The operator locks our tool changer by pushing a flat steel lever with the thumb, up to 50 N sideways, often with oily hands. Please design the lower half of the grip at its end.

The lever's end is round, 17 mm across, with a 10 mm eye. Taking its underside as datum, the lever is 4 mm thick and a loose steel ring, also 17 across with a 10 mm eye, lies on top up to 5.3 mm. A cap closes the grip from above. It has a 6.03 mm pin that reaches down to 0.3 mm above the datum, and it is pressed into your part. Together the two must hold lever and ring without rattling. 500 a year.

Pad and cap should pinch the lever and the ring between them. So the boss that fills the eye is 5.0 mm long, 0.3 less than the stack, so that the cap's shoulder lands on the ring before it can touch the boss. Boss and ring are turned to ±0.1 mm and the lever is ground to ±0.03, which adds up to 0.23 mm. A boss only 0.1 mm shorter than the stack could end 0.13 mm above the ring, and the grip would rattle; this one always ends at least 0.07 mm below the ring's top. At 9.9 mm across, the boss drops into the eye by hand and takes the thumb's 50 N on the lever's 4 mm at about 1.3 MPa.

The cap's pin presses into a 6 mm H7 bore, 5.3 mm deep, which ends 0.6 mm beyond the pin's tip. The wall around it is 1.95 mm.

The disc below matches the lever's 17 mm end, so no edge catches a finger. It is 2.7 mm thick with a 1 mm round. Everything is round, so it is turned from 6061 bar: boss and bore first, then parted off and rounded. Blue anodising marks where to push.

CAD program (FreeCAD, mm):

```python
"""Thumb pad."""

import FreeCAD as App
import Part
from FreeCAD import Vector

EDGE = 0.3
PLATE_T = 4
LEVER_W = 17
LEVER_BOSS_H = 1.3  # a ring of its own, so that the lever's faces can be ground right across
EYE_D = 10
PAD_H, PAD_EDGE = 2.7, 1
EYE_PLAY = 0.1
CAP_GAP = 0.3  # over the boss, more than the tolerances' 0.23: the cap is pressed in until both shoulders grip the lever
CAP_PIN_D = 6
PAD_BORE_DEPTH = 5.3


def hole(part, d, depth, z, mouth=0):
    """Cuts a hole down from height z, with a chamfered mouth if asked for."""
    part = part.cut(Part.makeCylinder(d / 2, depth, Vector(0, 0, z - depth)))
    if mouth:
        part = part.cut(Part.makeCone(d / 2, d / 2 + mouth, mouth, Vector(0, 0, z - mouth)))
    return part.removeSplitter()


def rim(part, d, z):
    """The round edge of diameter d at height z."""
    return [e for e in part.Edges if isinstance(e.Curve, Part.Circle)
            and abs(2 * e.Curve.Radius - d) < 1e-3 and abs(e.Curve.Center.z - z) < 1e-3]


boss, boss_h = EYE_D - EYE_PLAY, PLATE_T + LEVER_BOSS_H - CAP_GAP
pad = Part.makeCylinder(LEVER_W / 2, PAD_H, Vector(0, 0, -PAD_H))
pad = pad.makeFillet(PAD_EDGE, rim(pad, LEVER_W, -PAD_H))
pad = pad.fuse(Part.makeCylinder(boss / 2, boss_h)).removeSplitter()
pad = pad.makeChamfer(EDGE, rim(pad, boss, boss_h))
pad = hole(pad, CAP_PIN_D, PAD_BORE_DEPTH, boss_h, mouth=EDGE)

result = pad
Part.show(result)
```
